A vacuum gripper hangs from a robot's tool changer by its top. The top also closes the gripper's body. 300 a year.

From the body's centre, x along the short side:
- Body rim: 190 x 264 mm, corner radius 22, M5 threads at (±79, ±116). The body is offered up from below while this piece already hangs on the robot.
- Changer: 71 mm across, centred at (-42, 0). It has four M6 threads on a 50 mm circle at 45°, a pilot of 31.3 mm that stands down 3 mm, and a 6 mm dowel hole at (-17, 0).
- A panel connector with an M8 x 1 stud and 13 mm hexagon sits at (-18, -88).
- Load: an 8 kg carton and the gripper itself; 70 N m in an emergency stop.
- Dust, IP40. Cartons and hands brush past.

A flat plate does the whole job, so it is laser-cut from 6061-T6, drilled and tapped, chamfered and deburred, then anodised. No tool is needed at 300 a year.

The outline repeats the body's rim. If only the changer's own 71 mm of width carried all 70 N m, a 6 mm plate would see 6 x 70 000 / (71 x 36) = 164 MPa, which 6061-T6 stands. The same 6 mm take the connector's M8 x 1 thread and the 3 mm deep heads of the M5 screws.

Those screws are countersunk from above, because the body comes up from below and only the top is then in reach. They also leave nothing to catch a sleeve.

A laser leaves the outline's edges square and sharp, and hands brush past them. The top edge therefore has a 1 mm chamfer all round, and all other edges are deburred ahead of anodising.

The changer's screws go up through four 6.6 mm holes. A 31.7 mm opening clears its pilot, and a dowel pressed into the reamed hole at (-17, 0) fixes the gripper's angle.

The model, in OpenSCAD:

```openscad
// Gripper lid.

$fn = 96;

PRESS = 0.02;  // of a bearing or dowel in its seat
CLEAR_5 = 5.5;
CLEAR_6 = 6.6;
ISO_PCD = 50;
ISO_PILOT = 31.5;
GRIPPER_OFFSET = 42;
GRIPPER_SIZE = [190, 264];
GRIPPER_CORNER = 22;
LID = 6;
LID_EDGE = 1;  // chamfer round the top, where hands brush past; all other edges are deburred
LID_SCREWS = [for (x = [-79, 79], y = [-116, 116]) [x, y]];
LID_INLET = [-18, -88];
LID_INLET_D = 8;  // M8 x 1, threaded right through
SINK = 2.24 * 5;  // countersink of the M5 lid screws
eps = 0.1;

module through_hole(d) {
    translate([0, 0, -eps])
        cylinder(d = d, h = LID + 2 * eps);
}

module sunk_hole(d, sink) {
    depth = (sink - d) / 2;
    through_hole(d);
    translate([0, 0, LID - depth])
        cylinder(r1 = d / 2, r2 = sink / 2 + eps, h = depth + eps);
}

module plate() {
    x = GRIPPER_SIZE[0] / 2 - GRIPPER_CORNER;
    y = GRIPPER_SIZE[1] / 2 - GRIPPER_CORNER;
    hull()
        for (i = [-x, x], j = [-y, y])
            translate([i, j, 0]) {
                cylinder(r = GRIPPER_CORNER, h = LID - LID_EDGE);
                translate([0, 0, LID - LID_EDGE])
                    cylinder(r1 = GRIPPER_CORNER, r2 = GRIPPER_CORNER - LID_EDGE, h = LID_EDGE);
            }
}

module lid_holes() {
    for (p = LID_SCREWS)
        translate(p)
            sunk_hole(CLEAR_5, SINK);

    translate(LID_INLET)
        through_hole(LID_INLET_D);

    translate([-GRIPPER_OFFSET, 0, 0]) {
        // dowel
        translate([ISO_PCD / 2, 0, 0])
            through_hole(6 - PRESS);

        // pilot and flange screws
        through_hole(ISO_PILOT + 0.2);
        for (a = [45 : 90 : 315])
            rotate([0, 0, a])
                translate([ISO_PCD / 2, 0, 0])
                    through_hole(CLEAR_6);
    }
}

difference() {
    plate();
    lid_holes();
}
```
